- A measuring wheel rides on an overhead conductor at the end of a folding fork. The fork consists of two flat arms, and this part joins them partway along so that they move as one.
- Arms: 30 mm wide, 8 mm thick, inner faces 60 mm apart. Datum: their common pivot.
- Each arm has two 6.6 mm holes on its centreline, 165 and 195 mm from the pivot, for M6 × 20 button screws.
- The wheel, 100 mm in diameter, turns between the arms at 430 mm.
- The fork folds up over a cover. Between the arms, the tie's place stays over 100 mm clear of it at every angle.
- The load is light: the fork weighs about 1.5 kg and rests on the conductor by its own weight. Knocks from spacer clamps try to rack it.
- Only 5 a year, outdoors.

Racking is the only real load, so the tie needs a square face and two screws at each arm. A block does that with the least work: 50 × 16 mm flat bar in 6061-T6, sawn over length and milled square to 60 mm, with its ends as the two seats. Its four long edges are rounded to 3 mm.

The 60 mm length sets the distance between the arms. The 50 mm width lies along them and leaves 7 mm of metal beyond each screw. At 16 mm thick, the bar has 5 mm of metal on both sides of each thread, and it stays 7 mm inside both edges of the 30 mm arms.

Each end has two M6 threads, 30 mm apart and 16 mm deep. Through the 8 mm arms, the M6 × 20 screws reach 12 mm into them. That is two diameters, enough for a thread in aluminium that is undone for service. The holes from the two ends do not meet.

The part in CadQuery (millimetres):

```python
"""Odometer tie. The origin lies on one arm's inner face, 180 mm from the pivot; x runs along the arms, away from the pivot, and z to the other arm."""

import math
import cadquery as cq

PITCH = {3: 0.5, 4: 0.7, 5: 0.8, 6: 1, 8: 1.25, 10: 1.5, 12: 1.75, 16: 2}
FOLD_WASHER = 1
ODOMETER_RIBS = 58
ODOMETER_TIE = (50, 16)
ODOMETER_TIE_X = 180
ODOMETER_SPAN = ODOMETER_RIBS + 2 * FOLD_WASHER


def tapped(thread, depth, spare=3):  # spare: pitches that the drill goes past a blind thread
    """The cutter for a blind tapped hole, with its mouth at the origin and its way along z."""
    pitch = PITCH[thread]
    r = thread / 2
    core = round((thread - pitch) * 10 + 0.01) / 10 / 2
    deep = depth + spare * pitch
    point = core / math.tan(math.radians(59))
    return (
        cq.Workplane("XZ")
        .polyline([(0, -1), (r, -1), (r, depth), (core, depth), (core, deep), (0, deep + point)])
        .close()
        .revolve(360, (0, 0, 0), (0, 1, 0))
    )


ODOMETER_SCREW_X = (ODOMETER_TIE_X - 15, ODOMETER_TIE_X + 15)

part = (
    cq.Workplane("XY")
    .rect(*ODOMETER_TIE)
    .extrude(ODOMETER_SPAN)
    .edges("|Z")
    .fillet(3)
)

lower = tapped(6, 16)
upper = lower.mirror("XY").translate((0, 0, ODOMETER_SPAN))
for x in ODOMETER_SCREW_X:
    for hole in (lower, upper):
        part = part.cut(hole.translate((x - ODOMETER_TIE_X, 0, 0)))

result = part
```
